Thirteen hoses and leads, up to 6 mm thick, climb from a beam and turn forward to a rack, right beside a moving carriage, and this guard keeps the two apart. Take the left wall's inner face, the rack's back and the beam's top as zero: the hoses fill 52 to 138 from the wall, rise with their front at 247 behind the rack, and run forward with their underside at 269 up. The carriage's cable chain reaches 235 back, its motor 231 up, and a bracket on it that reaches 246 back comes within 155 of the wall. Only the wall can carry the guard, and it has a window from 85 to 237 behind the rack, whose top is 150 up; the hoses weigh less than 1 kg, and 120 guards are needed a year.

There are only 12 mm between chain and hoses, so the guard has to be thin sheet there. I fold 1.5 mm DC01 once into an upright and a shelf. The upright stands 241 behind the rack, 6 clear of the chain and 4.5 clear of the hoses. The shelf's top is 264 up, more than 30 above the motor, and catches hoses that sag.

It reaches 143 out from the wall: 5 past the last hose and 12 short of the bracket. The shelf stops 10 behind the rack, and the upright starts 2 above the beam, so neither touches a part that it isn't fixed to.

Both edges at the wall are welded to it, which holds the light load without a further bracket. The upright meets the wall only 4 behind the window, so its seam runs along its back, away from the window's edge. The bend's round outside gives the hoses a smooth corner to lie on. Laser-cut and bent, it is powder coated together with the wall.

The part in OpenSCAD (millimetres):

```openscad
// Hose guard. Welded to the left wall: the barrels' hoses rise behind it and lie on it, out of the carriage's way.
//
// Origin: the middle of the cabinet's front, on the floor; x runs right, y back and z up. The brief's zero is at (-498, 605, 1120).

$fn = 96;

THIN = 1.5;
THICK = 2;
HALF = 500;
BEAM = [100, 200];
WALL_X = HALF - THICK;
BEAM_Z = 1020;
BEAM_TOP = BEAM_Z + BEAM[1] / 2;
FACE_Y = 605;
GUARD_Y = 846;
GUARD_TOP = 1384;
GUARD_EDGE = -355;

function arc(centre, r, from, to) =
    let (steps = ceil(abs(to - from) * $fn / 360))
    [for (i = [0 : steps])
        let (a = from + (to - from) * i / steps)
        centre + r * [cos(a), sin(a)]];

// Sheet that rises to the top and bends forward there, seen from the side.
module side_view(back, bottom, top, front, t) {
    bend = [back - 2 * t, top - 2 * t];
    polygon(concat(
        [[back, bottom]],
        arc(bend, 2 * t, 0, 90),
        [[front, top], [front, top - t]],
        arc(bend, t, 90, 0),
        [[back - t, bottom]]
    ));
}

module guard() {
    translate([-WALL_X, 0, 0])
        rotate([90, 0, 90])
            linear_extrude(GUARD_EDGE + WALL_X)
                side_view(GUARD_Y + THIN, BEAM_TOP + 2, GUARD_TOP, FACE_Y + 10, THIN);
}

guard();
```
